Lower half of a steering gear's case, 100 a year, in mud. Datum: split and sector axis; pinion axis at X = 155.25 mm.

- Sector: 20 mm thick, centred, tip radius 143.3 mm, swinging 36 degrees each way.
- Its shaft leaves downwards through a 6206 bearing (62 x 16), 10 mm below the split, and a 62 x 7 seal at 30 mm. Bearing load 9 kN; end float here 0.1 mm.
- Pinion shaft ends in a 6004 bearing (42 x 12), also at 10 mm.
- At 36.5 degrees the sector's horn stops, with 400 N m, against a flat wall 50 mm from its axis, normal at ±156 degrees to X.
- Upper half: sixteen even steps on the belt line round (0, 0) R62, (45, ±105) R60 and (155.25, 0) R66, from -X: 5 mm dowels at 0 and 8, 6.6 mm holes at odd ones.

A wide, shallow case with bosses at two places is a natural sand casting; A356 keeps it light and resists mud under its coat. The wall is 5 mm thick with 2 degrees of draft. It follows a belt line 12 mm inside the screws, which gives the sector room to swing and forms the two flats that stop it. 

The sector's boss is 78 mm wide and open at the bottom. Its bearing seat is 62 mm wide and 15.1 mm deep, from 11 to 26.1 mm below the split; the bearing stands 1 mm out of it and ends at 26 mm, which gives the end float. A 54 mm lip behind it holds the bearing, and the seal has its own 62 mm seat from below. At 9 kN the bearing seat carries 9,000 / (62 x 15) = 9.7 MPa.

The pinion's boss is closed by a 5 mm floor, so there is no second seal. The flange is 10 mm thick and tapped M6, and all eight screws go in from above.

The model, in CadQuery:

```python
"""Steering case bottom, drawn upside down: Z runs down from the split, along the sector's axis."""

from math import acos, atan2, cos, degrees, hypot, radians, sin, tan
import cadquery as cq


def polar(radius, angle, centre=(0, 0)):
    return centre[0] + radius * cos(radians(angle)), centre[1] + radius * sin(radians(angle))


DRAFT = 2
GEAR_FACE = 20
CASE_WALL, CASE_FLANGE, CASE_FLANGE_T, CASE_FLOOR = 5, 14, 10, 8  # floor counts from the bearing's inner face
BOSSES = {  # diameter, from, to, bores (diameter, to)
    "sector": (78, 1, 27, [(62, 16.1), (54, 20), (62, 27)]),  # 0.2 of end float between the two halves
    "small blind": (58, 1, 21, [(42, 12), (35, 16)]),
}
STEER_MODULE = 1.5
STEER_TEETH = 18
SECTOR_TEETH = 189
STEER_CENTRES = STEER_MODULE * (STEER_TEETH + SECTOR_TEETH) / 2
STEERING_CASE = ([(0, 0, 50), (45, -105, 48), (STEER_CENTRES, 0, 54), (45, 105, 48)], GEAR_FACE / 2, 8)
STEERING_CASE_BOTTOM = {(0, 0): "sector", (STEER_CENTRES, 0): "small blind"}


def hull(circles, grow=0):
    """The belt line round circles (x, y, r), which are listed anticlockwise."""
    pairs = list(zip(circles, circles[1:] + circles[:1]))
    leave = [degrees(atan2(b[1] - a[1], b[0] - a[0]) - acos((a[2] - b[2]) / hypot(b[0] - a[0], b[1] - a[1]))) for a, b in pairs]
    line = cq.Workplane("XY")
    for k, a in enumerate(circles):
        wrap = (leave[k] - leave[k - 1]) % 360
        start, middle, end = [polar(a[2] + grow, leave[k] - wrap * f, a) for f in (1, 0.5, 0)]
        line = line.lineTo(*start) if k else line.moveTo(*start)
        line = line.threePointArc(middle, end)
    return line.close()


def rim_points(circles, count):
    """Even places round a case's flange, from its -X end."""
    line = hull(circles, CASE_WALL + CASE_FLANGE / 2)
    wire = line.val()
    start = line.edges("<X").val().Length() / 2 / wire.Length()  # the -X end is halfway along the first arc
    places = [wire.positionAt((start + k / count) % 1) for k in range(count)]
    return [(round(p.x, 1), round(p.y, 1)) for p in places]


room, seat, screws = STEERING_CASE
floor = seat + CASE_FLOOR

hollow = hull(room).extrude(floor, taper=DRAFT).faces(">Z").edges().fillet(3)

# Case half before it is machined, with its split face on z = 0
half = hull(room, CASE_WALL).extrude(floor + CASE_WALL, taper=DRAFT).faces(">Z").edges().fillet(5)
half = half.union(hull(room, CASE_WALL + CASE_FLANGE).extrude(CASE_FLANGE_T, taper=DRAFT))
flange_top = half.faces("|Z").faces(">Z[-2]").val()
half = half.newObject(flange_top.innerWires()[0].Edges()).fillet(2)
half = half.cut(hollow)

for (x, y), kind in STEERING_CASE_BOTTOM.items():
    diameter, low, high, _ = BOSSES[kind]
    corners = [(diameter / 2 - abs(z - floor - 2) * tan(radians(DRAFT)), z) for z in (seat + low, floor + 2, seat + high)]
    boss = (
        cq.Workplane("XZ", origin=(x, y, 0))
        .polyline([(0, seat + low), *corners, (0, seat + high)])
        .close()
        .revolve(360, (0, 0, 0), (0, 1, 0))
    )
    half = half.union(boss)

# Bearing seats
for (x, y), kind in STEERING_CASE_BOTTOM.items():
    start = 0
    for diameter, end in BOSSES[kind][3]:
        half = half.cut(cq.Workplane("XY", origin=(x, y, seat + start)).circle(diameter / 2).extrude(end - start))
        start = end

# Tapped holes and dowel holes
rim = rim_points(room, 2 * screws)
for points, diameter in ((rim[1::2], 6), (rim[::screws], 5)):
    half = half.cut(cq.Workplane("XY").pushPoints(points).circle(diameter / 2).extrude(CASE_FLANGE_T))

result = half
```
